The pilot of a small drone steers by a forward-looking board camera at the nose. This part holds the camera upright between the two decks.

- The decks are 1.6 mm thick and 38 mm apart. Each has two slots, 8.4 x 1.7 mm with round ends, long side across the aircraft, 18 mm between centres.
- The camera's axis is midway between the decks and midway between the slots.
- Camera: 30 x 30 mm face, 18 g, M2 threads on a 24 mm square. Its lens is 14 mm across and points forward from the face.
- The upper deck must lift off without disturbing the camera.
- Width available: 37 mm.
- 30 a year.

Everything here lies in one plane, so a flat plate is enough. I cut it by laser from 1.5 mm 5052 sheet, which slides into the 1.7 mm slots, and anodise it black.

Two tabs, 7 mm wide, stand out at the top and two at the bottom. They are as long as the decks are thick, so they end flush. The body between them is 37.9 mm high: it rests on the lower deck and stays 0.1 mm short of the upper one, which therefore closes on its posts and not on the plate. Only the lower tabs are glued, and the upper deck lifts off freely.

The camera sits behind the plate, with its lens through a 16 mm hole that leaves 1 mm all round, and its screws go in from the front. The plate is 34 mm wide, which keeps 3.8 mm of metal outside the 2.4 mm screw holes.

The model, in FreeCAD:

```python
"""Pilot plate."""

import FreeCAD as App
import Part
from FreeCAD import Vector

DECK_T = 1.6
DECK_GAP = 38
M2_CLEAR = 2.4
PILOT_PLATE_T = 1.5
PILOT_PLATE_W = 34
PILOT_TAB, PILOT_TAB_Y = 7, 9
PILOT_SCREW_PITCH = 24
PILOT_LENS_D = 14


def rounded_plate(width, height, radius, x=0):
    box = Part.makeBox(width, height, PILOT_PLATE_T, Vector(x - width / 2, -height / 2, 0))
    corners = [e for e in box.Edges if abs(e.CenterOfMass.z - PILOT_PLATE_T / 2) < 1e-6]
    return box.makeFillet(radius, corners)


plate = rounded_plate(PILOT_PLATE_W, DECK_GAP - 0.1, 1.5)
tabs = [
    rounded_plate(PILOT_TAB, DECK_GAP + 2 * DECK_T, 0.5, x)
    for x in (PILOT_TAB_Y, -PILOT_TAB_Y)
]
plate = plate.multiFuse(tabs).removeSplitter()

holes = [Part.makeCylinder(PILOT_LENS_D / 2 + 1, PILOT_PLATE_T)]
for x in (-PILOT_SCREW_PITCH / 2, PILOT_SCREW_PITCH / 2):
    for y in (-PILOT_SCREW_PITCH / 2, PILOT_SCREW_PITCH / 2):
        holes.append(Part.makeCylinder(M2_CLEAR / 2, PILOT_PLATE_T, Vector(x, y, 0)))
plate = plate.cut(holes)

result = plate
Part.show(result)
```
